- Holds the servo that tilts a drone's camera barrel, and closes the sleeve round it from below. Servo and mount come off downward together.
- Datum, mm: x outward from the machine's centre plane; y rearward and z up from the barrel's axis.
- Sleeve: 38 outside, starts at x 11; bore 34 up to x 15.4, then 35.6 up to x 47. Its underside is open to x 48.2 and from y −10 to 21.3, below z −9. Above that the opening runs from x 15.4 to 40.5, up to z 5.2.
- M2 threads in the sleeve, facing down at z −9: (44, 0) and (22, 24).
- Servo: case 18 x 20 x 8.6, shaft on the barrel's axis pointing inward, top face at x 21, case from y −4.3 to 15.7. Its tabs bear at x 25, with 2.2 x 6.5 tapping screws at y −6.8 and 18.2.
- The barrel, 32 across, turns inside up to x 17.5.
- Stall torque 0.12 N m.
- 25 a year, in damp air.

The servo's torque is small: 120 N mm on screws 25 mm apart is 4.8 N each. The shape matters more, since one piece must be both a bracket and the missing belly of a round sleeve. PA12 printed from powder gives both without tooling.

The shell continues the sleeve at 38 mm outside and stays at 34 mm inside over its whole length, so the barrel keeps its 1 mm of room. Gaps of 0.3 mm to the opening let it be painted and still come out.

A wall 6.5 mm thick stands at x 25 for the servo's tabs and gives the tapping screws 5.5 mm of grip behind the 1 mm tabs, in 1.7 mm pilot holes. Its notch is 20.6 mm wide and open at the top, so the servo drops in before the mount goes up.

Two M2 screws hold the mount from below. One head is sunk in a boss inside the shell's round, the other sits under a 2 mm ear.

The part in CadQuery (millimetres):

```python
"""Servo mount. The belly of the right sleeve; it comes off with the servo on it

The barrel's axis lies at y = -108, z = 4.5. The part is drawn at positive x and mirrored at the end, so in the result outward is -x.
"""

import cadquery as cq

M2_PRINTED = 2.4
M2_HEAD = 4.4
PILOT = 1.7
PLAY = 0.3  # a side, between printed faces
BOSS_H = 6.5
BLOCK_W = 7
DUCT_BOTTOM = -4.5
CANOPY_SCREWS = [(22, -84), (26.5, -28.5)]
BAR_Y, BAR_Z, SLEEVE_R, SLEEVE_BORE = -108, 4.5, 19, 17
RIGHT_MOUTH = 11
SERVO = (18, 20, 8.6)
SERVO_NOSE = 4.3
SERVO_TAB = 25
SERVO_HOLES = (-6.8, 18.2)
BAY_STEP = 40.5
BAY_END = 48.2
BAY_Y = (BAR_Y - 10, BAR_Y + 21.3)
BAY_TOP = BAR_Z + 5.2
MOUNT_SCREWS = [(44, BAR_Y), CANOPY_SCREWS[0]]
TRAY_SEAT = 2


def block(x, y, z):
    """A box between three pairs of limits."""
    return cq.Workplane("XY").box(abs(x[1] - x[0]), abs(y[1] - y[0]), abs(z[1] - z[0])).translate((sum(x) / 2, sum(y) / 2, sum(z) / 2))


start, front, rear, seat = RIGHT_MOUTH, BAY_Y[0] + PLAY, BAY_Y[1] - PLAY, DUCT_BOTTOM - TRAY_SEAT
end_screw, rear_screw = MOUNT_SCREWS

belly = (
    cq.Workplane("YZ", origin=(start, BAR_Y, BAR_Z))
    .circle(SLEEVE_R)
    .circle(SLEEVE_BORE)
    .extrude(BAY_END - PLAY - start)
    .intersect(block((start - 1, BAY_END), (front, front + 40), (DUCT_BOTTOM - 20, DUCT_BOTTOM)))
)
ledge = block((start, BAY_STEP - PLAY), (BAR_Y + 14.5, rear), (seat, DUCT_BOTTOM))

# the wall for the servo's tabs
servo_y = BAR_Y - SERVO_NOSE + SERVO[1] / 2
servo_z = BAR_Z - SERVO[2] / 2 - PLAY
wall = (
    cq.Workplane("YZ", origin=(SERVO_TAB, 0, 0))
    .polyline([
        (front, BAY_TOP - PLAY),
        (front, BAR_Z - 15),
        (BAR_Y, BAR_Z - 18),
        (BAR_Y + 10, BAR_Z - 15),
        (BAR_Y + 14, seat + 0.5),
        (rear, seat + 0.5),
        (rear, BAY_TOP - PLAY),
    ])
    .close()
    .pushPoints([(BAR_Y + y, BAR_Z) for y in SERVO_HOLES])
    .circle(PILOT / 2)
    .extrude(BOSS_H)
    .cut(block(
        (SERVO_TAB - 1, SERVO_TAB + BOSS_H + 1),
        (servo_y - SERVO[1] / 2 - PLAY, servo_y + SERVO[1] / 2 + PLAY),
        (servo_z, servo_z + 20),
    ))
)

rear_lug = (
    cq.Workplane("XY", origin=(rear_screw[0], rear_screw[1] - 2, DUCT_BOTTOM))
    .slot2D(4 + BLOCK_W, BLOCK_W, 90)
    .extrude(-TRAY_SEAT)
)
end_boss = cq.Workplane("XY", origin=(*end_screw, DUCT_BOTTOM)).circle(3.6).extrude(-9)

screws = cq.Workplane("XY", origin=(0, 0, seat)).pushPoints(MOUNT_SCREWS)
shanks = screws.circle(M2_PRINTED / 2).extrude(TRAY_SEAT + 0.5, both=True)
heads = (
    cq.Workplane("XY", origin=(0, 0, seat))
    .pushPoints(MOUNT_SCREWS)
    .circle(M2_HEAD / 2)
    .extrude(-10)
)

mount = (
    belly.union(ledge)
    .union(wall)
    .cut(block((SERVO_TAB + 2, SERVO_TAB + BOSS_H), (BAR_Y - 8, BAR_Y + 9), (BAR_Z - 14, BAR_Z - 6.5)))
    .union(rear_lug)
    .union(end_boss)
    .cut(shanks)
    .cut(heads)
    .mirror("YZ")
)

result = mount
```
